A self-driving floor scrubber is built on this part, whose top lies 169 mm above the floor; places are x,y in mm, left and rearward of the drive axle's middle. M6 screws hold wheel brackets (±134/±151,±26) and battery (±162,−232/−142); M5 frame sides (±217,−150/−55/40), nose carrier (±150,−305/−291), brush hanger (±40,−250/−175), lift posts (±52,−92/−40) and squeegee hanger (±44,4/32); M4 covers (±186,−247;±234,−10;±216,71), door keeper (228,−205/−135), pump (−95,−62/42), feed valve (95,−38/18) and drain valve (−58/−34,128); M3, 45 apart, a camera facing forward at y −339, 142 high. Past it run a 38 mm hose (0,163), lift rods (0,−88/−46), a 13 mm spring (−27,−58), a 32 mm strainer (−95,80), 36 mm air hoses (191,−211;179,−168), a 12 mm overflow (34,124), the drain valve's 4 mm lead (−60,148) and cables round the battery, while each wheel pushes up with 350 N at x ±205, in splashing water, on 4,000 machines a year.

The wheels set the thickness. Each one's 350 N acts 71 mm outside the inner row of bracket screws, a moment of 25 N m. If a strip 80 mm wide bears it, less two 6 mm holes, 6 mm of S235 sees 6 × 24,850/(68 × 36) = 61 MPa. At 3 mm it would be 244 MPa, and the steel yields at 235.

Six millimetres also take the threads directly, so most neighbours need no nuts; M6 gets six turns. The brush hanger, lift posts, drain valve and camera have threads of their own, and get clearance holes.

The plate is laser-cut, which makes the many openings cheap. A notch 52 mm wide in the rear edge passes the hose, and one window of 55 × 79 mm passes both lift rods and the spring. Rounded slots ahead of the battery and beside it let the cables rise. The camera hangs on an 80 mm wide tab, bent down from the front edge, which saves a bracket. An e-coat protects the steel from splashes.

The part in FreeCAD (millimetres):

```python
"""Chassis."""

import math
import FreeCAD as App
import Part
from FreeCAD import Vector

WALL = 3
DECK_Z = 172
BASE_SCREWS = [(s * x, y) for x, y in ((186, -247), (234, -10), (216, 71)) for s in (1, -1)]
CHASSIS_Z = DECK_Z - WALL
CHASSIS_T = 6
UNDER_Z = CHASSIS_Z - CHASSIS_T
CHASSIS = [(-240, -320, 115), (240, -320, 115), (240, 165, 160), (26, 165, 4), (26, 138, 12), (-26, 138, 12), (-26, 165, 4), (-240, 165, 160)]
FRAME_FEET = [(217, y) for y in (-150, -55, 40)]
WHEEL_BOLTS = [(x, y) for x in (134, 151) for y in (-26, 26)]
CARRIER_BOLTS = [(s * 150, y) for s in (1, -1) for y in (-305, -291)]
DECK_HANGER_BOLTS, SQUEEGEE_HANGER_BOLTS = [(x, y) for x in (-40, 40) for y in (-250, -175)], [(x, y) for x in (-44, 44) for y in (4, 32)]
GANTRY_X = 39
GANTRY_BOLTS = [(s * 52, y) for s in (1, -1) for y in (-92, -40)]
KEEPER_SCREWS = [(228, -205), (228, -135)]
OVERFLOW_OUT = (34, 124)
CLEAN_OUT = (-95, 80)
EXHAUST_D = 36
EXHAUST_OUT = (191, -211, 150)
PUMP_AT = (-95, -10)
VALVE_AT = (95, -10)
DRAIN_SCREWS = [(-58, 128), (-34, 128)]
BATTERY_Y = -187
BATTERY_BOLTS = [(s * 162, BATTERY_Y + y) for s in (1, -1) for y in (-45, 45)]
FAN_AT = (179, -168)
FRONT_WAY_Y = -273
SIDE_WAY_Y = -112
DRAIN_LEAD = (-60, 148)
SMALL_GROMMET = 10
CAMERA_HOLES = [(-22.5, 0), (22.5, 0)]
NOSE_CAMERA = (-339, 142)
BOTH = (1, -1)


def level(corners, z):
    """Corners (x, y, radius) at height z."""
    return [(Vector(x, y, z), r) for x, y, r in corners]


def across(corners, x):
    """Corners (y, z, radius) at x."""
    return [(Vector(x, y, z), r) for y, z, r in corners]


def box(u0, u1, v0, v1, r=0):
    return [(u0, v0, r), (u1, v0, r), (u1, v1, r), (u0, v1, r)]


def shape(corners):
    """A polygon with rounded corners (point, radius), as a face."""
    arcs = []
    for k, (p, r) in enumerate(corners):
        a = (corners[k - 1][0] - p).normalize()
        b = (corners[(k + 1) % len(corners)][0] - p).normalize()
        half = a.getAngle(b) / 2
        reach = r / math.tan(half)
        middle = p + (a + b).normalize() * (r / math.sin(half) - r)
        arcs.append((p + a * reach, middle, p + b * reach, r))
    edges = []
    for (start, middle, end, r), after in zip(arcs, arcs[1:] + arcs[:1]):
        if r:
            edges.append(Part.Arc(start, middle, end).toShape())
        edges.append(Part.LineSegment(end, after[0]).toShape())
    return Part.Face(Part.Wire(edges))


def stadium(w, h, at, z):
    """A slot w long and h wide, along x, as a face."""
    x, y = at
    r = h / 2
    u = w / 2 - r
    return Part.Face(Part.Wire([
        Part.LineSegment(Vector(x - u, y - r, z), Vector(x + u, y - r, z)).toShape(),
        Part.Arc(Vector(x + u, y - r, z), Vector(x + u + r, y, z), Vector(x + u, y + r, z)).toShape(),
        Part.LineSegment(Vector(x + u, y + r, z), Vector(x - u, y + r, z)).toShape(),
        Part.Arc(Vector(x - u, y + r, z), Vector(x - u - r, y, z), Vector(x - u, y - r, z)).toShape(),
    ]))


def mirrored(spots):
    return [(s * x, y) for s in BOTH for x, y in spots]


def end_holes(at, span):
    return [(at[0], at[1] - span / 2), (at[0], at[1] + span / 2)]


PUMP_SCREWS, VALVE_SCREWS = end_holes(PUMP_AT, 104), end_holes(VALVE_AT, 56)
FRONT_SLOTS = (72, 14, mirrored([(95, FRONT_WAY_Y)]))
CHASSIS_SLOTS = (44, 18, mirrored([(176, SIDE_WAY_Y)]))

front, tab = CHASSIS[0][1], NOSE_CAMERA[0]
up = Vector(0, 0, CHASSIS_T)
chassis = shape(level(CHASSIS, UNDER_Z)).extrude(up)

# nose tab, bent down with an inside radius of CHASSIS_T
tab_end = NOSE_CAMERA[1] - 14
section = [(front + 5, CHASSIS_Z, 0), (tab, CHASSIS_Z, 2 * CHASSIS_T), (tab, tab_end, 0),
           (tab + CHASSIS_T, tab_end, 0), (tab + CHASSIS_T, UNDER_Z, CHASSIS_T), (front + 5, UNDER_Z, 0)]
nose = shape(across(section, -40)).extrude(Vector(80, 0, 0))
chassis = chassis.fuse(nose).removeSplitter()

cuts = []
for d, spots in ((6, mirrored(WHEEL_BOLTS) + BATTERY_BOLTS), (5.5, DECK_HANGER_BOLTS + GANTRY_BOLTS), (5, mirrored(FRAME_FEET) + CARRIER_BOLTS + SQUEEGEE_HANGER_BOLTS),
                 (4, BASE_SCREWS + KEEPER_SCREWS + PUMP_SCREWS + VALVE_SCREWS), (4.5, DRAIN_SCREWS), (36, [CLEAN_OUT]), (EXHAUST_D + 1, [EXHAUST_OUT[:2]]), (SMALL_GROMMET, [DRAIN_LEAD]),
                 (EXHAUST_D + 1, [FAN_AT]), (13, [OVERFLOW_OUT])):
    cuts += [Part.makeCylinder(d / 2, CHASSIS_T, Vector(x, y, UNDER_Z)) for x, y in spots]
cuts.append(shape(level(box(1 - GANTRY_X, 17, -106, -27, 10), UNDER_Z)).extrude(up))
for w, h, spots in (FRONT_SLOTS, CHASSIS_SLOTS):
    cuts += [stadium(w, h, spot, UNDER_Z).extrude(up) for spot in spots]
cuts += [Part.makeCylinder(3.4 / 2, CHASSIS_T, Vector(x, tab, NOSE_CAMERA[1] + z), Vector(0, 1, 0)) for x, z in CAMERA_HOLES]

result = chassis.cut(cuts).removeSplitter()
Part.show(result)
```
